- Job: insulates one end of a servo motor's stator core from its coils, and guides the wire while they are wound.
- Datum: the core's end face, z = 0, and its axis.
- Core: bore 57; twelve teeth 8 wide; slots between radii 30.2 and 44.5, with mouths 2.6 wide.
- Slot liners: 0.25 mm film, standing 4 mm out of every slot.
- Slot wedges: 1 mm thick, pushed in on the liners' inner lips after winding and as long as the liners; the coils start behind them, at radius 31.5.
- Coils: 51 turns of 0.85 mm wire on each tooth, wound in place from the bore, then varnished.
- Room: between the rotor's space, radius 28.5, and the housing, radius 50.5.
- Heat: the winding is expected to reach about 125 °C.
- Quantity: 20,000 a year, two in each motor.

Twelve identical saddles with thin walls call for injection moulding. PBT with 30% glass keeps its shape at 125 °C under wound wire, and the grade is flame-retardant.

A 1.5 mm base covers the core's end and is cut out over the slots. Two round walls, 9 mm high, hold the coil heads between them, away from rotor and housing.

On every tooth, two ribs rise to 4.3 mm. The wire crosses on these ribs, just above the liners' 4 mm ends; on a flat base it would press on the film's edges and fold them.

The inner wall is split over each slot mouth. The gap widens from 2.6 to 4.6 mm at the top, which leads the wire into the slot. Both walls lean by 0.1 mm for release from the mould. The sides of the ribs and of the base's cut-outs lean by 0.5°, because upright ones would drag in the mould with glass-filled PBT. The cut-outs widen upward, and the ribs narrow by about 0.04 mm a side over the 4.3 mm from the core to their tops.

CAD program (build123d, mm):

```python
"""End insulator. Covers the stack's end; its two walls keep the coil heads off the rotor and the housing, and two ribs on each tooth lift them over the liners."""

import math
from build123d import *

STATOR_BORE = 57
SLOTS = 12
TOOTH_W = 8
SLOT_TOP, SLOT_FLOOR, SLOT_MOUTH, SLOT_R = 30.2, 44.5, 2.6, 1
FILM_T = 0.25
LINER_PROUD = 4
WEDGE_T = 1
GLUE_GAP = 0.05
LINER_T = FILM_T + GLUE_GAP
COIL_TOP = SLOT_TOP + LINER_T + WEDGE_T
INSULATOR_T, INSULATOR_D, INSULATOR_H = 1.5, 96, 9
DRAFT = 0.5  # degrees, on the ribs and the base's cut-outs
CUT = Mode.SUBTRACT


def tan(degrees):
    return math.tan(math.radians(degrees))


def outline(points, plane=Plane.XY):
    """A face through points (x, y), or (x, y, corner radius)."""
    with BuildSketch() as sketch:
        add(Face(Wire.make_polygon([p[:2] for p in points])))
        for p in points:
            if len(p) > 2:
                fillet(sketch.vertices().sort_by_distance((p[0], p[1], 0))[0], p[2])
    return plane * sketch.sketch.face()


def half_section(points):
    """The face that is revolved about z, through points (r, z)."""
    return outline(points, Plane.XZ)


def slot_half(x, inset=0):
    """Half the width of a stator slot at x, between parallel-sided teeth."""
    return x * tan(180 / SLOTS) - (TOOTH_W / 2 + inset) / math.cos(math.pi / SLOTS)


def slot_points(grow=0):
    """A stator slot's outline, moved outward by grow."""
    top, floor, mouth, radius = SLOT_TOP - grow, SLOT_FLOOR + grow, SLOT_MOUTH / 2 + grow, SLOT_R + grow
    half = [(STATOR_BORE / 2 - 1.5, mouth), (top, mouth),
            (top, slot_half(top, -grow), radius), (floor, slot_half(floor, -grow), radius)]
    return [(p[0], -p[1], *p[2:]) for p in half] + half[::-1]


def rib(y0, y1, height):
    """A rib along x that narrows upward from the core on all four sides."""
    x0, x1, lean = COIL_TOP, SLOT_FLOOR - SLOT_R, height * tan(DRAFT)
    with BuildPart() as part:
        extrude(outline([(y0, 0), (y1, 0), (y1 - lean, height, 0.5), (y0 + lean, height, 0.5)], Plane.YZ), SLOT_FLOOR)
        extrude(outline([(x0, 0), (x1, 0), (x1 - lean, height), (x0 + lean, height)], Plane.XZ), TOOTH_W, both=True, mode=Mode.INTERSECT)
    return part.part


inner, outer, lean = STATOR_BORE / 2 + 0.1, INSULATOR_D / 2, 0.1
with BuildPart() as part:
    revolve(half_section([(inner, 0), (outer, 0), (outer - lean, INSULATOR_H), (outer - INSULATOR_T + lean, INSULATOR_H),
                          (outer - INSULATOR_T, INSULATOR_T), (inner + 1.4, INSULATOR_T), (inner + 1.4 - lean, INSULATOR_H),
                          (inner + lean, INSULATOR_H)]), Axis.Z)
    flank, crest = TOOTH_W / 2, LINER_PROUD + LINER_T
    for y0, y1 in ((-flank, INSULATOR_T - flank), (flank - INSULATOR_T, flank)):
        with PolarLocations(0, SLOTS):
            add(rib(y0, y1, crest))
    # The cut-outs widen upward from the slots' own outline
    bottom, top = (outline(slot_points(z * tan(DRAFT)), Plane.XY.offset(z)) for z in (0, INSULATOR_T))
    for k in range(SLOTS):
        loft([face.rotate(Axis.Z, 360 * (k + 0.5) / SLOTS) for face in (bottom, top)], ruled=True, mode=CUT)
    mouth = SLOT_MOUTH / 2 + INSULATOR_T * tan(DRAFT)
    gap = outline([(-mouth, INSULATOR_T), (mouth, INSULATOR_T), (mouth + 1, INSULATOR_H), (-mouth - 1, INSULATOR_H)], Plane.YZ.offset(inner - 2))
    for k in range(SLOTS):
        extrude(gap.rotate(Axis.Z, 360 * (k + 0.5) / SLOTS), 4, mode=CUT)

result = part.part
```
